A robot vacuum's lift-out bin catches at least 25 ml of dust from 1.2 l/s of air, and is rinsed by hand. The datum is the blower's axis at ground level, y forward. The well is 77 mm wide, runs from y -21.5 to a front arc of 56.5 mm radius about y 13.3, and has a shelf at 34.7 mm height behind y 37. A seal of 31 mm bore pushes up there with 1.8 N. In front, the bin may reach down to 15.2 mm, round an inlet collar that ends at 20 mm. The collar's opening is 58 mm wide and 5.6 mm deep at its middle, from y 49 forward, with a 1.2 mm wall; its front is bowed to a 176 mm radius, which leaves 277 mm². A cover closes the bin at 48.6 mm, with 10 mm long side catches at y 10, 45.2 to 47.2 mm high. A filter frame, 68 x 52 mm about y 9, hooks through the outlet at x ±14; the filter's top is at 41.4 mm. 200,000 a year.

The space dictates a stepped tub: deep in front for dirt, shallow over the blower for the filter. PP takes rinsing and lets the side walls flex over the catches. Walls are 1.2 mm, with 1 degree of draft on the tub and 0.6 on the chimney.

A chimney rises from the inlet to 44 mm, so dirt drops beside it and cannot fall straight back. Its 4.6 mm gap to the cover, round an opening some 120 mm in girth, passes about 550 mm², twice the inlet's area. Its widened foot laps the collar with 0.2 mm of clearance. Beside it about 32 ml fit below the filter's top.

The shelf has a 31 mm outlet, matching the seal, with flats at ±14.2 mm for the filter frame's hooks. A lip 1.6 mm high centres the frame. Windows 11 mm long in both sides take the cover's catches; two side cores form them. Everything else draws straight up or down.

The part in CadQuery (millimetres):

```python
"""Dust bin. The origin is at ground level, 52 mm in front of the blower's axis."""

from math import radians, tan
import cadquery as cq

WALL, THIN, RIB = 1.6, 1.2, 1.1
DRAFT = 1
FINE_DRAFT = 0.6
RUN_PLAY = 0.2
BODY_R = 115
LID_AT = (0, -38.7)
SCOOP_AT = (44, -42)
INLET_HALF = 29
INLET_DEPTH = 5.6
INLET_R = 176
INLET_Y = -3
FRAME_Z = 13.6
FRAME_COLLAR_Z = 20
BIN_R, BIN_HALF, BIN_REAR_Y, BIN_STEP_Y, BIN_CORNER = 56, 38, -73, -14.5, 7
BIN_FLOOR_Z = FRAME_Z + WALL + 0.4
BIN_SHELF_Z = 34.7
BIN_RIM_Z = 48.6
CHIMNEY_Z = 44
CATCH_L = 10
CATCH_Z = (45.2, 47.2)
OUTLET_D, OUTLET_FLAT_X = 31, 14.2
FILTER_AT = (0, -43)
FILTER_SIZE = (68, 52)
FILTER_CORNER = 5
FAN_AT = (0, -52)


def lean(height, angle=DRAFT):
    return abs(height) * tan(radians(angle))


def pull(outline, z, amount, angle=DRAFT):
    """Extrudes an outline up or down from z, narrowing by the draft angle."""
    return cq.Workplane(origin=(0, 0, z)).placeSketch(outline).extrude(amount, taper=angle)


def bin_outline(grow):
    rear = BIN_REAR_Y - grow
    return (
        cq.Sketch()
        .push([LID_AT])
        .circle(BIN_R + grow)
        .reset()
        .push([(0, (rear + BODY_R) / 2)])
        .rect(2 * (BIN_HALF + grow), BODY_R - rear, mode="i")
        .reset()
        .vertices()
        .fillet(BIN_CORNER + grow)
        .reset()
    )


def bin_form(grow):
    """The bin's outside, grown all round: deep over the inlet, shallow over the blower."""
    bottom = BIN_FLOOR_Z - grow
    shelf = BIN_SHELF_Z - grow
    step_y = BIN_STEP_Y - grow
    under_shelf = (
        cq.Workplane("YZ")
        .polyline([(-BODY_R, 0), (step_y + lean(shelf), 0), (step_y, shelf), (-BODY_R, shelf)])
        .close()
        .extrude(BODY_R, both=True)
    )
    return pull(bin_outline(grow), BIN_RIM_Z, bottom - BIN_RIM_Z).cut(under_shelf)


def inlet(grow):
    """The floor inlet: straight behind, bowed in front."""
    rear = INLET_Y - grow
    return (
        cq.Sketch()
        .push([(0, INLET_Y + INLET_DEPTH - INLET_R)])
        .circle(INLET_R + grow)
        .reset()
        .push([(0, (rear + BODY_R) / 2)])
        .rect(2 * (INLET_HALF + grow), BODY_R - rear, mode="i")
        .reset()
        .vertices()
        .fillet(1.2 + grow)
        .reset()
    )


def filter_outline(grow):
    return (
        cq.Sketch()
        .push([FILTER_AT])
        .rect(FILTER_SIZE[0] + 2 * grow, FILTER_SIZE[1] + 2 * grow)
        .reset()
        .vertices()
        .fillet(FILTER_CORNER + grow)
        .reset()
    )


step_z, shelf = FRAME_COLLAR_Z + 0.6, BIN_SHELF_Z + THIN
tub = bin_form(0).cut(bin_form(-THIN))

# The chimney laps the inlet's collar closely, and ends just under the cover, so that the dirt cannot fall back
tub = (
    tub.union(pull(inlet(2 * THIN + RUN_PLAY), BIN_FLOOR_Z, step_z + THIN - BIN_FLOOR_Z, FINE_DRAFT))
    .union(pull(inlet(THIN + 0.2), step_z, CHIMNEY_Z - step_z, FINE_DRAFT))
    .cut(pull(inlet(THIN + RUN_PLAY), BIN_FLOOR_Z, step_z - BIN_FLOOR_Z, FINE_DRAFT))
    .cut(pull(inlet(0.2), step_z, CHIMNEY_Z - step_z, FINE_DRAFT))
)

# Windows for the cover's catches
windows = cq.Workplane(origin=(0, SCOOP_AT[1], sum(CATCH_Z) / 2)).box(
    2 * BIN_R, CATCH_L + 1, CATCH_Z[1] - CATCH_Z[0]
)
tub = tub.cut(windows)

# A lip for the filter's frame, and the outlet, with a flat for each of the frame's hooks
lip = pull(filter_outline(-THIN - RUN_PLAY), shelf, 1.6, 3).cut(
    pull(filter_outline(-THIN - RUN_PLAY - RIB), shelf, 1.6, -3)
)
outlet = (
    cq.Workplane(origin=(*FAN_AT, BIN_SHELF_Z))
    .circle(OUTLET_D / 2)
    .extrude(THIN)
    .intersect(
        cq.Workplane(origin=(*FAN_AT, BIN_SHELF_Z))
        .rect(2 * OUTLET_FLAT_X, 2 * OUTLET_D)
        .extrude(THIN)
    )
)
tub = tub.union(lip).cut(outlet)

result = tub
```
